Between a robot's bumper ring and the base cover above it runs a 39 mm gap, from 121 to 160 mm above the floor. Close it with a dark recessed trim all the way round.

Radii are from the robot's axis. The bumper ring's inside is 266.7 at height 111 and 267.0 at its top edge. The upper cover's inside is 267.0 at its lower edge and 266.8 at height 170; it lifts straight off for service, so the trim stays with the bumper ring. A chassis plate of radius 262 lies inside.

At the back a removable battery door brings its own 44° of trim, from height 121.5 up. The trim carries no load but is wiped daily with peroxide. One per robot, 300 a year.

A plain strip does this job: 2 mm black ABS, 59 mm high, bent hot round a form to an outside radius of 266.7. Bent cold it would keep trying to straighten and would pull on its cement. At 2 mm it stays 2.7 mm clear of the chassis plate.

The height is the 39 mm gap plus 10 mm of lap at each edge. The lower lap is cemented inside the bumper ring; the upper one stands free inside the cover and guides it as it comes down.

For the door the strip is notched over 44.2°, which leaves about 0.5 mm at each end of the door's piece. The notch stops 10 mm above the strip's lower edge, so the hidden lap runs on under the door and keeps the ring in shape. The strip's ends meet there with a 0.3 mm gap, out of sight.

The model, in CadQuery:

```python
"""Black band. z = 0 is the strip's lower edge, 111 mm above the floor; the robot's back is +y."""

import math
import cadquery as cq

BAND_Z, BAND_LAP, BAND_R, BAND_T = (121, 160), 10, 266.7, 2
DOOR_ARC = 44
SEAM_GAP = 0.3


def rolled_ring(radius, thickness, height, seam):
    """A strip rolled to a ring, with its seam at the back."""
    seam_arc = 360 * seam / (2 * math.pi * radius)
    return (
        cq.Workplane("XZ")
        .moveTo(radius - thickness, 0)
        .rect(thickness, height, centered=False)
        .revolve(360 - seam_arc, (0, 0, 0), (0, 1, 0))
        .rotate((0, 0, 0), (0, 0, 1), 90 + seam_arc / 2)
    )


def band_sector(arc, low, spare=0):
    """The band's middle at the back, from this height up."""
    high = BAND_Z[1] - BAND_Z[0] + 2 * BAND_LAP
    return (
        cq.Workplane("XZ")
        .moveTo(BAND_R - BAND_T - spare, low)
        .rect(BAND_T + 2 * spare, high - low, centered=False)
        .revolve(arc, (0, 0, 0), (0, 1, 0))
        .rotate((0, 0, 0), (0, 0, 1), 90 - arc / 2)
    )


band = rolled_ring(BAND_R, BAND_T, BAND_Z[1] - BAND_Z[0] + 2 * BAND_LAP, SEAM_GAP)
band = band.cut(band_sector(DOOR_ARC + 0.2, BAND_LAP, 1))

result = band
```
